- Insulates and carries a ring current transformer round a 12 kV conductor, outdoors, behind a breaker pole.
- Datum: the conductor's axis, and distances behind the pole axis.
- Conductor: horizontal, in a silicone sleeve 32 mm across. Bare metal starts 197 mm behind the pole axis.
- To be enclosed: core with winding, a ring of 52 mm bore, 138 outside and 44 long, its middle at 131. An 8 mm lead tube runs down from it at 138 and turns forward into the box.
- Support: the box's vertical rear wall, at 122. Two M8, 44 mm apart, and a 16 mm lead passage between them, all 273 mm below the conductor. Gasket 1.7 mm when squeezed.
- Room: from 95 to 195 behind the pole axis.
- Rain and heavy pollution; creepage 372 mm from bare metal to the box; impulse 75 kV.
- Two per breaker, 3,000 a year.

The winding is at earth potential and the conductor inside it at 12 kV, so the resin between them must be free of voids. Epoxy gelled under pressure round core, lead tube and two threaded inserts gives that, and the same casting is the bracket.

The ring is 154 mm across and 58 long, with at least 7 mm of resin round the winding. Its 34 mm bore clears the sleeve by 1 mm, so it slips on without pressing on the conductor.

A 26 mm stem leads down to the foot, with 9 mm of resin round the lead tube. Sleeve, rear face and stem give 37 + 60 + 176 = 273 mm of creepage, too little. Four sheds, 58 mm across, make up for it: each gives 16 mm out, 2 over its rim and 16 back, less 5 of stem that it covers and 2 at its rounded corners, which is 27 mm. That makes 273 + 4 x 27 = 381 mm, 9 more than the 372. Sheds 54 mm across would give only 23 mm each, and at 365 mm in all the part would fall 7 short.

The foot measures 66 x 40 mm. Its inserts stand out by 1.7 mm and bear on the wall, so the bolts clamp metal, and the gasket is squeezed by a set amount.

CAD program (FreeCAD, mm):

```python
"""CT body. The ring lies about z, its front toward +z; the stem that carries the leads runs down -y to the foot.
The origin lies on the conductor's axis in the ring's middle, 131 behind the pole axis."""

import math
import FreeCAD as App
import Part
from FreeCAD import Vector

DOWN = Vector(0, 0, -1)
FRONT = Vector(0, -1, 0)
BACK = Vector(0, 1, 0)
BOX_BACK = 122
GASKET_GAP = 1.7
INSERT_M8 = (8, 13, 23)
INSERT_WAIST = (0.4, 0.7)
CONDUCTOR_Z = 453
SLEEVE_D = 32
CT_D = 154
CT_FROM = 102
CT_TO = 160
CT_MIDDLE = (CT_FROM + CT_TO) / 2
CT_SEAT = CT_MIDDLE - BOX_BACK - GASKET_GAP
CT_STEM_Y, CT_STEM_D, CT_SHED_D, CT_SHEDS = 138, 26, 58, (351, 313.5, 276, 238.5)  # sheds of this size bring the creepage to 381
CT_CORE = (60, 130, 36)  # bore, outside, wide: with 120 turns it saturates at 54 V, so it can give 270 VA at 5 A
CT_WINDING, CT_FOOT, CT_FOOT_Z, CT_BOLTS = 4, (66, 40), 180, 44
CT_TUBE_D = 8
CT_TUBE_BEND = 14
CT_TUBE_END = 108


def outline(points):
    """A polygon face in XY; a third number rounds that corner."""
    corners = []
    for k, (x, y, *rounding) in enumerate(points):
        corner = Vector(x, y, 0)
        if not rounding:
            corners.append((corner, corner, None))
            continue
        radius = rounding[0]
        before = (Vector(*points[k - 1][:2], 0) - corner).normalize()
        after = (Vector(*points[(k + 1) % len(points)][:2], 0) - corner).normalize()
        angle = before.getAngle(after) / 2
        start = corner + before * (radius / math.tan(angle))
        end = corner + after * (radius / math.tan(angle))
        middle = corner + (before + after).normalize() * (radius / math.sin(angle) - radius)
        corners.append((start, end, Part.Arc(start, middle, end).toShape()))
    edges = []
    for k, (start, end, arc) in enumerate(corners):
        edges.append(Part.LineSegment(corners[k - 1][1], start).toShape())
        if arc:
            edges.append(arc)
    return Part.Face(Part.Wire(edges))


def turned(points):
    """Revolves the (r, z) outline about z."""
    section = outline(points).rotated(Vector(0, 0, 0), Vector(1, 0, 0), 90)
    return section.revolve(Vector(0, 0, 0), Vector(0, 0, 1), 360)


def drill(d, depth, way, places):
    return [Part.makeCylinder(d / 2, depth, p, way) for p in places]


def sheds(core_d, diameters, top, pitch, rise=4.0, under=1.8):
    """The (r, z) corners of a row of sheds, from the lowest up."""
    points = []
    for k, d in reversed(list(enumerate(diameters))):
        z = top - k * pitch
        points += [(core_d / 2, z - under, 1.5), (d / 2, z - 1, 0.9), (d / 2, z + 1, 0.9), (core_d / 2, z + 1 + rise * (d - core_d) / (max(diameters) - core_d), 2)]
    return points


def pair(apart, at=(0, 0)):
    return [(at[0] + s * apart / 2, at[1]) for s in (-1, 1)]


def insert_rooms(size, way, places):
    _, d, length = size
    start, end = [share * length for share in INSERT_WAIST]
    return (drill(d, start, way, places)
            + drill(d - 2, length, way, places)
            + drill(d, length - end, way, [p + way * end for p in places]))


def ct_ring(grow):
    bore, d, wide = CT_CORE
    inner, outer, side = bore / 2 - grow, d / 2 + grow, wide / 2 + grow
    return turned([(inner, -side), (outer, -side), (outer, side), (inner, side)])


def make_ct_lead_tube():
    """Cast into the stem; it screens the secondary leads on their way into the box."""
    start = Vector(0, -CT_CORE[1] / 2, CT_MIDDLE - CT_STEM_Y)
    foot = CT_FOOT_Z - CONDUCTOR_Z
    bend = Vector(0, foot + CT_TUBE_BEND, start.z)
    rise = Vector(0, foot, start.z + CT_TUBE_BEND)
    run = Part.makeCylinder(CT_TUBE_D / 2, start.y - bend.y, start, FRONT)
    section = Part.Face(Part.Wire(Part.makeCircle(CT_TUBE_D / 2, bend, FRONT)))
    elbow = section.revolve(Vector(0, bend.y, rise.z), Vector(-1, 0, 0), 90)
    end = Part.makeCylinder(CT_TUBE_D / 2, CT_MIDDLE - CT_TUBE_END - rise.z, rise)
    return run.multiFuse([elbow, end])


half, r, bore = (CT_TO - CT_FROM) / 2, CT_D / 2, SLEEVE_D / 2 + 1
axis, stem, foot = CT_MIDDLE - CT_STEM_Y, CT_STEM_D / 2, CT_FOOT_Z - CONDUCTOR_Z

body = turned([(bore, -half), (r, -half, 7), (r, half, 7), (42, half), (40, half + 4, 2), (bore, half + 4)])

section = outline([(0, foot), (stem, foot), *sheds(CT_STEM_D, [CT_SHED_D] * len(CT_SHEDS), CT_SHEDS[0] - CONDUCTOR_Z, CT_SHEDS[0] - CT_SHEDS[1], 2.5),
                   (stem, -r - 14), (stem + 4, -r + 6), (0, -r + 6)])
column = section.revolve(Vector(0, 0, 0), BACK, 360).translated(Vector(0, 0, axis))

x, y = CT_FOOT[0] / 2, CT_FOOT[1] / 2
block = outline([(-x, foot - y, 8), (x, foot - y, 8), (x, foot + y, 8), (-x, foot + y, 8)])
block = block.translated(Vector(0, 0, CT_SEAT)).extrude(DOWN * (CT_STEM_D + 3))

body = body.multiFuse([column, block]).removeSplitter()
body = body.cut(ct_ring(CT_WINDING))
body = body.cut(make_ct_lead_tube())
for room in insert_rooms(INSERT_M8, DOWN, [Vector(*p, CT_SEAT + GASKET_GAP) for p in pair(CT_BOLTS, (0, foot))]):
    body = body.cut(room)

result = body.removeSplitter()
Part.show(result)
```
